Two upright rods guide the cutting unit of a robotic mower while a motor sets its height; this is one of them. It stands in a blind plastic socket, 8.2 mm across and 13 mm deep, is free for 74 mm, and then enters a 12 mm deep collar under a 3 mm deck, through which an M4 x 10 screw must hold it. Socket and collar each widen by 0.6 degrees a side toward the free length. The deck is also screwed down on two pillars of the moulding that has the socket. Sintered bronze bushes of 8.04 mm bore slide on the free length. If the cutting unit meets a root, it pushes sideways with up to 170 N, 40 mm above the lower socket. The room is closed but can be damp. 16,000 are needed each year.

The bushes set the diameter at 8 mm, so I check that it is enough. As socket and collar widen toward the free length, the rod bears at the socket's floor and at the deck. With 170 N at 53 mm of a 99 mm span, the moment is 4.2 N m and the stress 83 MPa, and the rod bends by less than 0.09 mm. Over the 34 mm that its pair of bushes spans it bows by less than 0.02 mm, half of their 0.04 mm play, so it won't pinch them.

Stainless 303 turns easily and doesn't rust in damp air. The ends are faced and chamfered by 0.5 mm, so that the rod enters bushes and sockets without scraping them, and the whole length is then ground centreless for a smooth slide.

At 99 mm long it stands on the socket's floor and meets the deck. Only the upper end is tapped, M4 and 10 mm deep in a 12 mm hole: the screw reaches 7 mm in and pulls the deck down on the rod. The lower end needs no fastening, as the pillars hold the deck down. The rod is round and would turn with the screw, so its lowest 13 mm, where no bush runs, are gripped in soft jaws while the screw is tightened, before the rod goes into its socket.

The model, in CadQuery:

```python
"""Guide rod, upright as it stands in the mower: its foot, on the socket's floor, is at z = 93."""

import math
import cadquery as cq

WALL = 3
FLOOR_Z = 90
FLOOR_TOP = FLOOR_Z + WALL
ROD_D = 8
ROD_FOOT = FLOOR_TOP
BRIDGE_Z = 192


def drilled(d, face, deep):
    """A blind hole on the axis with the drill's point; deep is negative if it goes down."""
    tip = math.copysign(d / 2 / math.tan(math.radians(59)), deep)
    return (
        cq.Workplane("XZ")
        .polyline([(0, face), (d / 2, face), (d / 2, face + deep), (0, face + deep + tip)])
        .close()
        .revolve(360, (0, 0, 0), (0, 1, 0))
    )


ROD_TAP_DEEP, ROD_DRILL_DEEP = 10, 12

rod = (
    cq.Workplane("XY", origin=(0, 0, ROD_FOOT))
    .circle(ROD_D / 2)
    .extrude(BRIDGE_Z - ROD_FOOT)
    .edges("%CIRCLE")
    .chamfer(0.5)
    .cut(drilled(3.3, BRIDGE_Z, -ROD_DRILL_DEEP))
)
tap = cq.Workplane("XY", origin=(0, 0, BRIDGE_Z)).circle(4 / 2).extrude(-ROD_TAP_DEEP)

result = rod.cut(tap)
```
